The right-hand main rail of a tracked mower's welded frame carries the pivots and one actuator of the lift that raises the cutting deck. Measured rearward (y) from the blade's axis, the bumper bears on its front end at y -403.5, and a gearmotor fills the space behind y 128. Two pivot sleeves, 25 mm in diameter and 42 long, cross it at mid-height at y -284 and 8. Two actuator ears stand on its top at y -68, 31 mm across their outer faces, with their pin 67.5 mm above the sleeves' axis; the actuator pushes with up to 1,800 N. Cables in grommets for 22 mm holes enter the inner side at y 108 and leave through the top at y -26 and the inner side at y -322. An M6 rivet nut (9 mm hole) for a cover stand sits in the top at y 104, 6 mm inward of the centreline. We need 600 a year, for outdoor use.

The rail has to hold two pivots in line and take the actuator's push above them, so a closed section suits it. I use 50 x 40 x 3 rectangular tube in S235, sawn to 528.5 mm and drilled in a jig.

- **Width:** 40 mm lets the 42 mm sleeves stand out 1 mm on each side for their welds. With the 4 mm corners drawn, the flat top is 32 mm wide and takes the 31 mm across the ears. Cold-formed tube with a 3 mm wall comes with corners of 5 to 7 mm, though, which leave a flat of only 26 to 30 mm. The ears' outer edges then stand over the curve with a gap of at most 0.5 mm, which their welds fill.
- **Height:** the actuator bends the rail with 1,800 N x 67.5 mm = 122 N m. With 6 mm corners the section modulus is about 6,500 mm³, so that is 19 MPa. The cable hole in the top raises it locally, still far below the yield of 235 MPa.
- **Holes:** the sleeve holes go through both sides at mid-height, where bending stress is lowest. The cable and rivet-nut holes pierce one wall only.
- **Rear end:** it stops at y 125, 3 mm before the gearmotor's space.

The model, in build123d:

```python
"""Rail right."""

from build123d import *

SIDES = (1, -1)  # left, right
SUB = Mode.SUBTRACT
X, Y, Z = Vector(1, 0, 0), Vector(0, 1, 0), Vector(0, 0, 1)
RIVET_NUTS = {6: (9, 13, 6.5), 8: (11, 16, 8)}  # blind rivet nuts: hole, head, threaded length
STAND_NUT_HOLE = RIVET_NUTS[6][0]
RIVET_NUT_HEAD = 1.5
RAIL_X, RAIL_W, RAIL_H, RAIL_WALL, RAIL_R = 289, 40, 50, 3, 4
RAIL_FRONT = -402
RAIL_REAR = 125
RAIL_TIP = RAIL_FRONT - RIVET_NUT_HEAD
LOOM_HOLE = 22
LOOM_IN_Y, LOOM_UP_Y, LOOM_OUT_Y = 108, -26, -322  # where the cables enter and leave the rails
FRONT_PIVOT_Y = -284
REAR_PIVOT_Y = 8
SLEEVE_D = 25
STAND_REACH = 16
FRONT_STAND, REAR_STAND = (283, 120), (250, 270)
STAND_BOLTS = [(s * x, y) for x, y in ((FRONT_STAND[0], FRONT_STAND[1] - STAND_REACH), (REAR_STAND[0] + STAND_REACH, REAR_STAND[1])) for s in SIDES]


def at(point, way=Z, x_way=None):
    """The place whose z axis runs along way."""
    way = Vector(way)
    return Plane(point, x_way or (Y if abs(way.X) > 0.9 else X), way).location


def peg(start, way, d, length, mode=Mode.ADD):
    """Adds a cylinder that runs from start along way."""
    add(Solid.make_cylinder(d / 2, length, Plane(at(start, way))), mode=mode)


def across(y):
    """A sketch plane at y with x and z as its axes; it faces forward."""
    return Plane.XZ.offset(-y)


def box_tube(plane, w, h, wall, r, length):
    """A length of rectangular tube that stands on the plane."""
    with BuildPart() as tube:
        with BuildSketch(plane):
            RectangleRounded(w, h, r)
            RectangleRounded(w - 2 * wall, h - 2 * wall, r - wall, mode=SUB)
        extrude(amount=length)
    return tube.part


def make_rail_left():
    with BuildPart() as rail:
        add(box_tube(across(RAIL_REAR), RAIL_W, RAIL_H, RAIL_WALL, RAIL_R, RAIL_REAR - RAIL_TIP))
        for y in (FRONT_PIVOT_Y, REAR_PIVOT_Y):
            peg((-RAIL_W / 2, y, 0), X, SLEEVE_D, RAIL_W, SUB)
        for y in (LOOM_IN_Y, LOOM_OUT_Y):
            peg((0, y, 0), -X, LOOM_HOLE, RAIL_W, SUB)
        peg((0, LOOM_UP_Y, 0), Z, LOOM_HOLE, RAIL_H, SUB)
        peg((STAND_BOLTS[0][0] - RAIL_X, STAND_BOLTS[0][1], 0), Z, STAND_NUT_HOLE, RAIL_H, SUB)
    return rail.part


with BuildPart() as rail:
    add(mirror(make_rail_left(), Plane.YZ, mode=Mode.PRIVATE))

result = rail.part
```
